Holds an upright circuit board down in its slots, one at each end of the board.
- The board is 1.6 mm thick and has a level shoulder 8 mm wide at each end.
- Beside each end stands a boss, flush with the shoulder, with a hole for a 4.2 mm thread-forming screw. Its axis is 6 mm outside the board's end and in line with the board's middle plane.
- Pulling a plug off the board lifts it with up to 30 N, near one end almost all on one clip.
- Beyond the shoulder the board may rise, so nothing may reach more than 8 mm in from its end.
- Dry, inside a sealed housing, up to 60 °C; it must not conduct.
- Six per machine, 120,000 a year.

With shoulder and boss at one height, the clip can be a flat plate: no step, no left or right hand, and one tool for all six places. It is 17 × 10 × 2.5 mm with a 4.6 mm hole. The long end reaches 12 mm from the screw and so covers the outer 6 mm of the shoulder, 2 mm short of where the board may rise.

The nearer clip may take almost all of the 30 N. At the very tip that makes up to 360 N·mm about the screw. The section through the hole is 5.4 mm wide and sees 64 N/mm², which glass-filled nylon bears for a short pull. It also insulates, which a steel clip would not.

At 120,000 a year it is injection moulded, with the whole shape in one half of the mould and the gate on the short edge at the board's end.

The part in CadQuery (millimetres):

```python
"""Board clip."""

import cadquery as cq

DRAFT = 1.5
CLEAR = 4.6
CLIP_T = 2.5

outline = cq.Sketch().push([(-3.5, 0)]).rect(17, 10).reset().vertices().fillet(2)

clip = (
    cq.Workplane("XY")
    .placeSketch(outline)
    .extrude(CLIP_T, taper=DRAFT)
    .cut(cq.Workplane("XY").circle(CLEAR / 2).extrude(CLIP_T))
)

result = clip
```
